The moving contact of a circuit-board test probe has to centre on clipped leads of 0.5 to 0.8 mm, cut through flux and carry 2.5 A into the tube around it. Positions are from the tube's rear end: the plated bore is 1.036 mm up to the mouth at 19.4 mm, and a rounded ridge at 12.9 mm closes it to 0.86 mm, taking 0.4 mm between stop faces. The contact needs 0.02 to 0.03 mm of nominal play, must rest against the ridge with its tip at 24.5 mm, and must stop on it again after moving 4.0 mm inward. A 0.98 mm coil spring bears on its rear end at 12.0 mm with 0.3 to 1.8 N, but at 3 ohms cannot carry the current. Expect 80,000 strokes in air at -40 to 100 °C, 20 N on the tip from a plastic pusher at insertion, and 2,000,000 pieces a year.

Hard ground beryllium copper wire, 1.0 mm in diameter, serves as both bearings without further turning. Nickel and gold bring it to 1.011 mm, which leaves 0.025 mm of play. Brass would be cheaper, but its points would blunt sooner.

The length is 24.5 - 12.0 = 12.5 mm. Only the neck is turned: 0.7 mm in diameter, and 4.4 mm between shoulder edges for the 4.0 mm stroke and the 0.4 mm ridge. Its 45° shoulders suit the tool. Behind it a tail, 0.7 mm long on its longer side, forms the rear bearing.

The tail's end is ground at 15°, so the spring presses it on the bore with 27% of its force and little current takes the coils. Its rim is rounded to 0.05 mm.

Two crossed 60° notches, 0.57 mm deep, leave four points that take a centred lead of up to 0.93 mm. They run straight through for grinding, and are cut after tumbling to stay sharp.

The model, in CadQuery:

```python
"""Plunger, tip up: Z = 0 is its rear end, 12.0 mm from the tube's rear end."""

from math import radians, tan
import cadquery as cq

LENGTH = 24.5
STROKE = 4.0
EDGE_R = 0.05  # tumbled edges
GROOVE_AT = 12.9
RIDGE_W = 0.4  # where the plunger's shoulders meet the crimp
SHAFT_D = 1.0  # ground wire +-0.002; 0.025 of play in the bore once both are plated
NOTCH_ANGLE = 60
NOTCH_DEPTH = 0.57  # leaves a land of 0.05 on each point
NECK_D = 0.7
SHOULDER_ANGLE = 45
TAIL_L = 0.7
BIAS_ANGLE = 15  # turns a quarter of the spring's force against the bore
NECK_L = STROKE + RIDGE_W
NECK_DEPTH = (SHAFT_D - NECK_D) / 2
BIAS_EDGE = (-SHAFT_D / 2, 0, 0)
TAIL_AT = GROOVE_AT - RIDGE_W / 2 - TAIL_L
PLUNGER_L = LENGTH - TAIL_AT
NOTCH_ROOT = PLUNGER_L - NOTCH_DEPTH

# Neck that runs through the crimp
shoulder = NECK_DEPTH / tan(radians(SHOULDER_ANGLE))
plunger = (
    cq.Workplane("XZ")
    .polyline(
        [
            (0, -SHAFT_D),  # spare length, cut away by the bias face
            (SHAFT_D / 2, -SHAFT_D),
            (SHAFT_D / 2, TAIL_L),
            (NECK_D / 2, TAIL_L + shoulder),
            (NECK_D / 2, TAIL_L + NECK_L - shoulder),
            (SHAFT_D / 2, TAIL_L + NECK_L),
            (SHAFT_D / 2, PLUNGER_L),
            (0, PLUNGER_L),
        ]
    )
    .close()
    .revolve(360, (0, 0, 0), (0, 1, 0))
)

# Bias face across the whole tail
slope = tan(radians(BIAS_ANGLE))
below_bias = (
    cq.Workplane("XZ", origin=BIAS_EDGE)
    .polyline(
        [
            (-SHAFT_D, -SHAFT_D * slope),
            (-SHAFT_D, -2 * SHAFT_D),
            (2 * SHAFT_D, -2 * SHAFT_D),
            (2 * SHAFT_D, 2 * SHAFT_D * slope),
        ]
    )
    .close()
    .extrude(SHAFT_D, both=True)
)
plunger = plunger.cut(below_bias).faces("<Z").edges().fillet(EDGE_R)

# Crown: two crossed notches leave four points
half = NOTCH_DEPTH * tan(radians(NOTCH_ANGLE / 2))
for plane in ("XZ", "YZ"):
    notch = (
        cq.Workplane(plane)
        .polyline([(0, NOTCH_ROOT), (half, PLUNGER_L), (-half, PLUNGER_L)])
        .close()
        .extrude(SHAFT_D, both=True)
    )
    plunger = plunger.cut(notch)

result = plunger
```
